A robot's track runs round pneumatic tyres. Every second link has a 3 mm thick metal guide, 26 mm wide, screwed into a seat on its inner side. In the links between, the seat would be empty and the tyre would bump from link to link. This part fills it.

- Seat: 26.3 mm wide, 1.5 mm deep, running across a 104 mm wide link of glass-filled nylon. Between its side walls the link is hollow on this side: the seat is cut into two ribs, 1.8 mm thick, which run along the track at 17.5 mm on either side of the link's middle, each with a boss 10.5 mm across round its hole.
- Two 4.5 mm holes in the seat, at 17.5 mm on either side of the link's middle, 8 mm long. Each opens into a hexagonal pocket on the outer side, 7.2 mm across flats and 3.5 mm deep.
- The tyre is 88 mm wide and presses with up to 2 bar.
- Nothing may stand out of the pockets, where the ground is.
- Water, mud and grit; it must not drop out when no tyre is behind it.

4,000 a year.

The tyre should feel the same height on every link, so the plate is 3 mm thick and 26 mm wide, like the guides. It is 64 mm long, to lie under the tyre's crown. At 2 bar the tyre presses it onto the link's two ribs with about 330 N. Its ends reach 14.5 mm past the ribs' middles and bend with about 15 MPa, where wet PA6-GF30 bears about 100. The push along the track falls on the fixing, since pegs in the holes have 0.05 mm of play on each side and the plate in its seat has 0.15 mm. Even at a friction of 1 that push is 330 N, and two plastic pegs 4.4 mm thick carry it with 11 MPa of shear. Beyond that, the fixing only has to stop the plate falling out.

That makes screws a waste. Two tapered pegs, 4.4 to 4.25 mm thick, pass through the link's holes. They are moulded long, and a hot tool forms their ends into heads 7 mm across and 2.5 mm thick. The heads lie 1 mm below the pockets' mouths, off the ground.

Four thousand a year pays for a small mould. The part is PA6-GF30, the same family as the link, so both swell alike in the wet. The plate's edges have 2° of draft, and a 2.5 mm dimple behind each peg thins the thick spot where the face would sink.

The part in FreeCAD (millimetres):

```python
"""Track filler."""

import math

import FreeCAD as App
import Part
from FreeCAD import Vector

KNUCKLE_R = 6.5
GUIDE_WIDTH = 26
GUIDE_T = 3
GUIDE_SCREW_Y = 17.5
GUIDE_SEAT = 1.5
NUT_POCKET = 3.5
FILLER_LENGTH, FILLER_PEG, FILLER_HEAD, FILLER_DIMPLE = 64, (4.4, 4.25), (7, 2.5), (2.5, 2)  # a plate closes the seat of each link that has no guide
Z = Vector(0, 0, 1)
SIDES = (-1, 1)


def level(points, z):
    return [Vector(x, y, z) for x, y in points]


def holes(shape, points, way, d, depth):
    """Round holes that start at the points and run along way."""
    return shape.cut([Part.makeCylinder(d / 2, depth, p, way) for p in points])


def bosses(points, way, d, height):
    return [Part.makeCylinder(d / 2, height, p, way) for p in points]


def rounded_rectangle(width, length, r, z):
    x, y = width / 2, length / 2
    edges = []
    corners = [(x - r, y - r, 0), (r - x, y - r, 90), (r - x, r - y, 180), (x - r, r - y, 270)]
    arcs = []
    for cx, cy, start in corners:
        angles = [math.radians(start + a) for a in (0, 45, 90)]
        arcs.append([Vector(cx + r * math.cos(a), cy + r * math.sin(a), z) for a in angles])
    for i, arc in enumerate(arcs):
        edges.append(Part.Arc(*arc).toShape())
        edges.append(Part.LineSegment(arc[2], arcs[(i + 1) % 4][0]).toShape())
    return Part.Wire(edges)


FILLER_GRIP = 2 * KNUCKLE_R - GUIDE_SEAT - NUT_POCKET


def make_track_filler():
    """Its back lies in the link's seat, at z = 0; its two pegs are heat-staked into the nuts' pockets."""
    pegs = [(0, s * GUIDE_SCREW_Y) for s in SIDES]
    inset = GUIDE_T * math.tan(math.radians(2))
    filler = Part.makeLoft([
        rounded_rectangle(GUIDE_WIDTH - 2 * inset, FILLER_LENGTH - 2 * inset, 3 - inset, -GUIDE_T),
        rounded_rectangle(GUIDE_WIDTH, FILLER_LENGTH, 3, 0),
    ], True, True)
    shanks = [Part.makeCone(FILLER_PEG[0] / 2, FILLER_PEG[1] / 2, FILLER_GRIP, p, Z) for p in level(pegs, 0)]
    heads = bosses(level(pegs, FILLER_GRIP), Z, *FILLER_HEAD)
    filler = filler.multiFuse(shanks + heads).removeSplitter()
    return holes(filler, level(pegs, -GUIDE_T), Z, *FILLER_DIMPLE)


result = make_track_filler()
Part.show(result)
```
